- Motor shaft of a geared wheel drive; four in each machine, 240 a year.
- Datum: the shaft's outer end is z = 0, inward positive, mm.
- z = −0.5 to 14.5: wave generator, bore 12, driven by a 4 × 4 × 12 key and clamped by a washer and M4 screw in the end.
- 19.5 to 28.5: bearing 6002 (15 × 32 × 9), fixed.
- 31.5 to 59.5: rotor, bore 18, bonded.
- 65.5 to 73.5: bearing 6001 (12 × 28 × 8). A 40 N spring pushes it toward z = 0.
- 76 to 88.5: brake disc, bore 10 with a flat 4.5 from the axis.
- 88.5: encoder magnet carrier, with a 6 mm spigot 2.5 long.
- Torque 3.6 N m at the peak, braking 1.3; 2,560 rpm. Enclosed, greased at the gear end.

Everything slides on from one end or the other, so the diameters fall both ways from a 20 mm collar between rotor and fixed bearing. The collar is 3 mm wide and stops both. The spring's push passes from the rear bearing to a 16 mm shoulder, along the shaft and through the collar into the fixed bearing, which takes up the play.

I turn it from 42CrMo4 and grind both bearing seats in one holding, so that they run true to each other. They are 0.01 mm over size to grip the inner rings. The outer corner of the 15 mm seat has a 0.3 mm chamfer, though its step is only 0.5 mm high: left sharp, it would give the bearing no lead-in as it is pressed on. The rotor's seat is 0.04 under, for adhesive.

The wave generator rests on a 14 mm shoulder, and the shaft ends 0.5 mm inside it, so the washer clamps the gear and not the shaft. With the keyseat taken off, a core of 9.5 mm remains round the M4 hole: 3.6 N m gives about 22 MPa of shear. A milled flat drives the brake disc, and a 6.1 mm hole takes the magnet carrier.

The model, in CadQuery:

```python
"""Rotor shaft. Here z points outward, and the shaft's outer end is at z = -56.5."""

import cadquery as cq

PITCH = {3: 0.5, 4: 0.7, 5: 0.8, 6: 1, 8: 1.25, 12: 1.75, 16: 2}  # ISO 261, coarse
FIT = 0.04  # off the seats of rotor and brake disc, and off the flat
CLOSE_FIT = 0.02  # off the wave generator's seat
K5 = 0.01
EDGE = 0.3
KEY_DEPTH = {4: 2.5, 6: 3.5, 8: 4}
WAVE_Z, WAVE_BORE = (-71, -56), 12
WAVE_KEY = (4, 12)
WAVE_KEY_Z = sum(WAVE_Z) / 2 - 0.5
ROTOR_BORE = 18
ROTOR_Z = (-116, -88)
FRONT_BEARING = (15, 32, 9)
FRONT_BEARING_Z = -85
REAR_BEARING, REAR_BEARING_Z = (12, 28, 8), -130  # 6001
SHIELD_END = -132
BRAKE_T = 16
BRAKE_BORE = 10
BRAKE_FLAT = 4.5
BRAKE_END = SHIELD_END - BRAKE_T
CARRIER_SPIGOT = (6, 3)
ROTOR_END = BRAKE_END + 3


def section(start, outside, edge=EDGE):
    """Half section of a round piece about z. Steps are (diameter, end); outer corners are chamfered."""
    diameters = [0] + [d for d, _ in outside] + [0]
    points = [(0, start)]
    begin = start
    for before, (d, end), after in zip(diameters, outside, diameters[2:]):
        r = d / 2
        points += [(r - edge, begin), (r, begin + edge)] if d > before else [(r, begin)]
        points += [(r, end - edge), (r - edge, end)] if d > after else [(r, end)]
        begin = end
    points.append((0, begin))
    return cq.Workplane("XZ").polyline(points).close()


def keyseat(shaft, key, z):
    """A DIN 6885 seat on the +y side of a shaft about z."""
    return (
        cq.Workplane("XZ", origin=(0, shaft / 2, z))
        .slot2D(key[1], key[0], 90)
        .extrude(KEY_DEPTH[key[0]])
    )


def tap(z, size, depth):
    """A tapped hole down from z; it is drilled three pitches deeper."""
    top = cq.Workplane("XY", origin=(0, 0, z))
    thread = top.circle(size / 2).extrude(-depth)
    core = top.circle((size - PITCH[size]) / 2).extrude(-(depth + 3 * PITCH[size]))
    return thread.union(core)


def make_rotor_shaft():
    end = WAVE_Z[1] - 0.5
    outside = [
        (BRAKE_BORE - FIT, REAR_BEARING_Z),
        (REAR_BEARING[0] + K5, REAR_BEARING_Z + REAR_BEARING[2]),
        (16, ROTOR_Z[0] - 2),
        (ROTOR_BORE - FIT, ROTOR_Z[1]),
        (20, FRONT_BEARING_Z),
        (FRONT_BEARING[0] + K5, FRONT_BEARING_Z + FRONT_BEARING[2]),  # its chamfer leads the fixed bearing on
        (14, WAVE_Z[0]),
        (WAVE_BORE - CLOSE_FIT, end),
    ]
    shaft = section(ROTOR_END, outside).revolve(360, (0, 0, 0), (0, 1, 0))

    # drives the brake disc
    flat = cq.Workplane("XY", origin=(0, BRAKE_FLAT - FIT, ROTOR_END)).box(
        BRAKE_BORE, BRAKE_BORE - BRAKE_FLAT + FIT, SHIELD_END - ROTOR_END, centered=(True, False, False)
    )
    spigot_hole = (
        cq.Workplane("XY", origin=(0, 0, ROTOR_END))
        .circle((CARRIER_SPIGOT[0] + 0.1) / 2)
        .extrude(CARRIER_SPIGOT[1])
    )
    return (
        shaft.cut(keyseat(WAVE_BORE, WAVE_KEY, WAVE_KEY_Z))
        .cut(flat)
        .cut(tap(end, 4, 8))
        .cut(spigot_hole)
    )


result = make_rotor_shaft()
```
